A 230 V fan motor needs insulation between its windings and the earthed stator iron, tested at 1,500 V and at least 0.4 mm thick in the slots.

The iron is 34 mm long and 67 mm across, and a rotor with a 67.8 mm bore turns round it. Its 12 slots lie between parallel teeth 4.2 mm wide, from 22.3 to 31.5 mm off the axis, with 2.4 mm mouths to the outside. Each slot must keep 55 mm² for wire, besides a wedge 9.8 mm wide and 0.5 mm thick that closes it over the coil.

The end turns stand 12.5 mm beyond the iron at both ends. An earthed tube, up to 30.1 mm across, passes inside them. At one end the leads lie on top of the end turns; at the other, the rotor's floor turns 15.5 mm from the iron. Plan for 20,000 a year and continuous running.

Separate slot papers and end caps would leave joints where a wire could reach the iron. I mould the insulation straight through the stack instead, in one piece: twelve slot liners, two end plates and two collars. The material is flame-retardant polyamide with 30% glass.

The cores that keep the slots open come from both ends and meet half way, with 0.5° of draft. The liner is therefore 0.85 mm thick in the middle and about 0.7 mm at the iron's ends, still above the 0.4 mm asked for. It leaves some 57 mm² for wire beside the wedge. Next to each mouth it forms lips, and the wedge is held under these.

The end plates are 1 mm thick and stop at the iron's 67 mm, clear of the rotor. The collars, 1.1 mm thick at the root, keep the end turns off the earthed tube. One is 12.5 mm high, as high as the end turns, and stays 3 mm from the rotor's floor. The other is 14.5 mm high, because the leads lie on the end turns there.

The part in build123d (millimetres):

```python
"""Stator insulator."""

from functools import cache
from math import cos, radians, tan
from build123d import *

STACK_L = 34
STATOR_R = 33.5
SLOTS, SLOT_IN, SLOT_OUT, TOOTH, SLOT_MOUTH = 12, 22.3, 31.5, 4.2, 2.4  # yokes at 1.5 T
LINER, INSULATOR_T, COLLAR_R, COIL_END = 0.85, 1, (15.3, 16.4), 12.5


def level(z):
    return Plane.XY.offset(z)


def outline(points, mode=Mode.ADD):
    """A polygon that faces the way of its sketch."""
    points = list(points)
    area = sum(a[0] * b[1] - a[1] * b[0] for a, b in zip(points, points[1:] + points[:1]))
    return Polygon(*(points if area > 0 else points[::-1]), align=None, mode=mode)


def round_part(points):
    """A solid turned about z from (radius, z) points."""
    with BuildPart() as part:
        with BuildSketch(Plane.XZ):
            outline(points)
        revolve(axis=Axis.Z)
    return part.part


def slot_outline(inset=0, wedge=0):
    """A stator slot between parallel teeth, along x."""
    half = radians(180 / SLOTS)
    ends = [(x, x * tan(half) - (TOOTH / 2 + inset) / cos(half)) for x in (SLOT_IN + inset, SLOT_OUT - inset - wedge)]
    return ends + [(x, -y) for x, y in ends[::-1]]


@cache
def insulator_slots():
    """The room inside the slot liners and the slots' mouths, drafted from the middle of the stack."""
    with BuildPart() as slots:
        with BuildSketch(level(STACK_L / 2)):
            with PolarLocations(0, SLOTS):
                outline(slot_outline(LINER))
        extrude(amount=STACK_L / 2 + INSULATOR_T, both=True, taper=-0.5)
        with BuildSketch(level(STACK_L / 2)):
            with PolarLocations(SLOT_OUT, SLOTS):
                Rectangle(5, SLOT_MOUTH + 0.1)
        extrude(amount=STACK_L / 2 + INSULATOR_T, both=True, taper=-0.5)
    return slots.part


@cache
def make_stator_insulator():
    """Moulded through the stack in one piece: seamless slot liners, two end plates, and collars between the wire and the tube."""
    r0, r1 = COLLAR_R
    with BuildPart() as insulator:
        with BuildSketch():
            with PolarLocations(0, SLOTS):
                outline(slot_outline())
        extrude(amount=STACK_L)
        for z, out, high in ((0, -1, COIL_END), (STACK_L, 1, COIL_END + 2)):
            plate = [(r0, 0), (STATOR_R, 0), (STATOR_R, INSULATOR_T), (r1, INSULATOR_T), (r1 - 0.18, high), (r0 + 0.18, high)]
            add(round_part([(r, z + out * h) for r, h in plate]))
        add(insulator_slots(), mode=Mode.SUBTRACT)
    return insulator.part


result = make_stator_insulator()
```
